In a car charging socket this contact takes the plug's 6 mm earth pin, and must touch it before the live contacts, which begin 6.9 mm behind the front of their tubes, touch theirs. Measured from that front, its own tube has a stop at 2.5 mm, a bore that widens from 9.5 mm there to 10 mm at 28 mm, and a back face at 30.5 mm; behind that, a seat 11.3 mm across ends on a plate at 45 mm, with a way in for a 10 mm² wire and a side slot for an M4 screw at 39 mm. It carries current only in a fault, until a 40 A breaker with a 30 mA trip opens; rain in the socket must not pass it, at -25 to +40 °C, and the yearly need is 3,000.

Earth must make first, so the sleeve reaches to 2.9 mm behind the tube's front, 4 mm ahead of the live ones.

It is turned from free-cutting brass bar, as nearly every feature is round, then slit and silvered. Two crossed slits, 19.6 mm long, leave four fingers. Their 5.8 mm grip is spread 0.1 mm a side by the pin, which bends each root to about 3 x 97,000 x 0.1 x 0.9 / 16.8² = 93 MPa, low for brass. A groove 2 mm behind the mouth takes a steel snap ring that backs the fingers.

The middle stays solid, so no water can run through. Round it, a 7.6 mm groove holds an O-ring of 1.5 mm cord, squeezed to 1.2 mm in the 10 mm bore.

The 11 mm terminal is trapped between tube and plate with 0.2 mm of play. It has a 5 mm bore, 12 mm deep, for the wire, and an M4 cross hole whose screw clamps it.

The part in CadQuery (millimetres):

```python
"""Earth contact.

z points out of the socket, toward the plug. The tube's front is at z = -2 (TUBE_Z), so what lies 10 mm behind it is at z = -12.
The retainer is the plate that the terminal ends on.
"""

import cadquery as cq

DRILL_POINT = 0.3  # its length in diameters, at 118 degrees
WELL_DEPTH = 35.5
TUBE_DROP = 8
POWER_PIN_D = 6
PILOT_PIN_D = 3
LIP = {"PE": 2.5, "L1": 6.5, "N": 6.5, "CP": 12, "PP": 12}  # before each sleeve: earth makes first, the pilot last
GRUB_ANGLE = {"PE": 245, "L1": 180, "N": 0}
SOCKET_WALL, RIM_Z = 3, 6
FLOOR_Z = RIM_Z - WELL_DEPTH
BACK_Z = FLOOR_Z - SOCKET_WALL
TUBE_Z = RIM_Z - TUBE_DROP
RETAINER_Z = -47
TERMINAL_D = {6: 11, 3: 6.5}
LAND_D = {6: 9.8, 3: 5}
FINGER_D = {6: 8, 3: 4.4}
GRIP_D, GRIP_L, RELIEF_D = {6: 5.8, 3: 2.8}, {6: 2.8, 3: 1.5}, {6: 6.2, 3: 3.1}  # the pin spreads the fingers' tips
WIRE_BORE, WIRE_DEPTH, WIRE_LEAD_IN = {6: 5, 3: 2}, {6: 12, 3: 5}, {6: 0.4, 3: 0.2}
TAIL_D, TAIL_L = 3.2, 9  # a pilot's solder bucket stands out behind the retainer
O_GROOVE = {6: (7.6, 2), 3: (3.6, 1.4)}
SLIT_W, SLIT_Z, PIN_FLOOR_Z, O_RING_Z, GRUB_Z, CONTACT_PLAY = 0.6, -24.5, -25, -30, -41, 0.2
SNAP_WIRE, SNAP_BACK = 0.8, 2  # a DIN 7993 ring backs the fingers of the large contacts


def pin_of(name):
    return POWER_PIN_D if name in ("PE", "N", "L1", "L2", "L3") else PILOT_PIN_D


def mouth_z(name):
    """Where a contact's fingers end."""
    return TUBE_Z - LIP[name] - 2 * CONTACT_PLAY


def wire_z(name):
    """Where its wire enters."""
    return RETAINER_Z if name in GRUB_ANGLE else RETAINER_Z - TAIL_L


def sleeve_outside(name):
    """A contact's outline as (radius, z), from its mouth to its wire end."""
    pin, mouth, shoulder = pin_of(name), mouth_z(name), BACK_Z - CONTACT_PLAY
    finger, land, terminal = FINGER_D[pin] / 2, LAND_D[pin] / 2, TERMINAL_D[pin] / 2
    tail = [] if name in GRUB_ANGLE else [(TAIL_D / 2, RETAINER_Z), (TAIL_D / 2, wire_z(name) + 0.1), (TAIL_D / 2 - 0.1, wire_z(name))]
    return [(finger - 0.2, mouth), (finger, mouth - 0.2), (finger, PIN_FLOOR_Z), (land, PIN_FLOOR_Z - 2), (land, shoulder),
            (terminal, shoulder), (terminal, RETAINER_Z + 0.3), (terminal - 0.3, RETAINER_Z), *tail]


def sleeve_inside(name):
    """Its bore, from the mouth inward: a lead-in, the band that grips the pin, and a relief."""
    pin, mouth = pin_of(name), mouth_z(name)
    grip, relief, band = GRIP_D[pin] / 2, RELIEF_D[pin] / 2, mouth - GRIP_L[pin]
    return [(pin / 2 + 0.25, mouth), (grip, mouth - 0.8), (grip, band), (relief, band - 1), (relief, PIN_FLOOR_Z), (grip, PIN_FLOOR_Z)]


name = "PE"

pin, mouth, end = pin_of(name), mouth_z(name), wire_z(name)
(groove, groove_w), wire, wire_floor = O_GROOVE[pin], WIRE_BORE[pin], end + WIRE_DEPTH[pin]
profile = [
    *sleeve_inside(name),
    (0, PIN_FLOOR_Z - DRILL_POINT * GRIP_D[pin]),
    (0, wire_floor + DRILL_POINT * wire),
    (wire / 2, wire_floor),
    (wire / 2, end + WIRE_LEAD_IN[pin]),
    (wire / 2 + WIRE_LEAD_IN[pin], end),
    *reversed(sleeve_outside(name)),
]
contact = cq.Workplane("XZ").polyline(profile).close().revolve(360, (0, 0), (0, 1))

o_groove = (
    cq.Workplane("XY", origin=(0, 0, O_RING_Z - groove_w / 2))
    .circle(LAND_D[pin])
    .circle(groove / 2)
    .extrude(groove_w)
)
contact = contact.cut(o_groove)

if name in GRUB_ANGLE:
    snap_groove = (
        cq.Workplane("XZ")
        .moveTo(FINGER_D[pin] / 2 + 0.1, mouth - SNAP_BACK)
        .circle(SNAP_WIRE / 2 + 0.1)
        .revolve(360, (0, 0), (0, 1))
    )
    contact = contact.cut(snap_groove)

slit = cq.Workplane("XY", origin=(0, 0, SLIT_Z)).box(
    TERMINAL_D[pin], SLIT_W, mouth - SLIT_Z, centered=(True, True, False)
)
for turn in (0, 90):
    contact = contact.cut(slit.rotate((0, 0, 0), (0, 0, 1), turn))

if name in GRUB_ANGLE:
    grub = cq.Workplane("YZ", origin=(0, 0, GRUB_Z)).circle(2).extrude(TERMINAL_D[pin])  # tapped M4
    contact = contact.cut(grub)

result = contact
```
